Two light bars have to be held in the gap between stacked transceiver ports, one each side, by a part that slides in from the rear with the connector; 400,000 a year. From the mouth and the gap's middle, the decks' inner faces lie 3.25 above and below as far as 38.0, then connector noses 3.5 above and below, up to the connector's wall at 48, which has a hole 1.97 wide, 2.57 high and 2.5 deep. The bars' inner faces stand 5.2 mm either side, with pegs 1.53 across and 2.2 long at 17 and 35, whose spacing may be 0.15 out. Latch tongues 5.4 wide, rooted in the decks at 16, dip 0.75 into the gap near the mouth and should be stopped soon after that.

I make this a spine 2 thick and 6.3 high in glass-filled PBT, leaving 0.1 to each deck and 0.35 to each nose. A straight-pull mould opens along the bosses.

From 17 forward the spine tapers to 4.6 high at its tip, 3 behind the mouth. The wedge finds its way between the decks during assembly. It also leaves the tongues free through their 0.75 dip, and then stops them before they are overbent.

Four bosses, 3.4 across, reach out to the bars. The rear holes are round, 1.5, and fix the bars lengthwise. The front ones are slots with 0.25 each way, more than the 0.15 scatter, so both pegs always enter. Their mouths are chamfered.

At the rear a tenon, 2 x 2.6 and 2.2 long, presses into the connector's hole with 0.03 of interference.

The model, in OpenSCAD:

```openscad
// Pipe carrier. A spine between the decks, pressed into the housing by its tenon, with bosses for the two pipes of a column.

$fn = 96;

T = 0.25;
PLAY = 0.2;  // between pieces that slide or snap together
BAND = 7;
SIDES = [-1, 1];
LATCH_ROOT = 16;
FRONT = 48;
DRAFT = 0.5;
PEG_L = 2.2;  // length of all keys and pegs
LEAD = 0.15;  // chamfer of keys and seats
PIPE_Y = 5.2;
PEG_X = [17, 35];
PEG_D = 1.5;
BOSS_D = 3.4;
PEG_FLOAT = 0.25;  // each way in the front peg's slot: two mouldings scatter, and grow unlike in heat
SPINE_T = 2;
SPINE_H = BAND - 2 * T - PLAY;
TENON_H = 2.6;
SPINE_X = 3;
SPINE_TIP_H = 4.6;  // its wedge leads it in between the decks, and stops a latch that is pushed too far
EPS = 0.01;

// A slot at a pipe's front peg and a round at its rear one, d1 wide at the foot and d2 at the top: the rear peg alone sets the pipe lengthwise.
module peg_seats(h, d1, d2) {
    hull()
        for (s = SIDES)
            translate([PEG_X[0] + s * PEG_FLOAT, 0, 0])
                cylinder(h = h, d1 = d1, d2 = d2);
    translate([PEG_X[1], 0, 0])
        cylinder(h = h, d1 = d1, d2 = d2);
}

module spine_profile() {
    polygon([
        [SPINE_X, -SPINE_TIP_H / 2],
        [LATCH_ROOT + 1, -SPINE_H / 2],
        [FRONT, -SPINE_H / 2],
        [FRONT, SPINE_H / 2],
        [LATCH_ROOT + 1, SPINE_H / 2],
        [SPINE_X, SPINE_TIP_H / 2],
    ]);
}

// Widest in its middle plane, with draft to both sides.
module spine() {
    rotate([90, 0, 0])
        hull() {
            linear_extrude(height = EPS, center = true)
                spine_profile();
            linear_extrude(height = SPINE_T, center = true)
                offset(delta = -SPINE_T / 2 * tan(DRAFT))
                    spine_profile();
        }
}

module tenon() {
    translate([FRONT, 0, 0])
        hull() {
            translate([-LEAD / 2, 0, 0])
                cube([2 * PEG_L - LEAD, SPINE_T, TENON_H], center = true);
            cube([2 * PEG_L, SPINE_T - 2 * LEAD, TENON_H - 2 * LEAD], center = true);
        }
}

module bosses() {
    for (s = SIDES)
        rotate([-s * 90, 0, 0])
            peg_seats(PIPE_Y, BOSS_D, BOSS_D - 2 * PIPE_Y * tan(DRAFT));
}

module carrier() {
    difference() {
        union() {
            spine();
            tenon();
            bosses();
        }
        for (s = SIDES)
            rotate([-s * 90, 0, 0]) {
                translate([0, 0, SPINE_T / 2])
                    peg_seats(PIPE_Y - SPINE_T / 2 + EPS, PEG_D, PEG_D);
                // chamfered rims
                translate([0, 0, PIPE_Y - LEAD])
                    peg_seats(LEAD + EPS, PEG_D, PEG_D + 2 * (LEAD + EPS));
            }
    }
}

carrier();
```
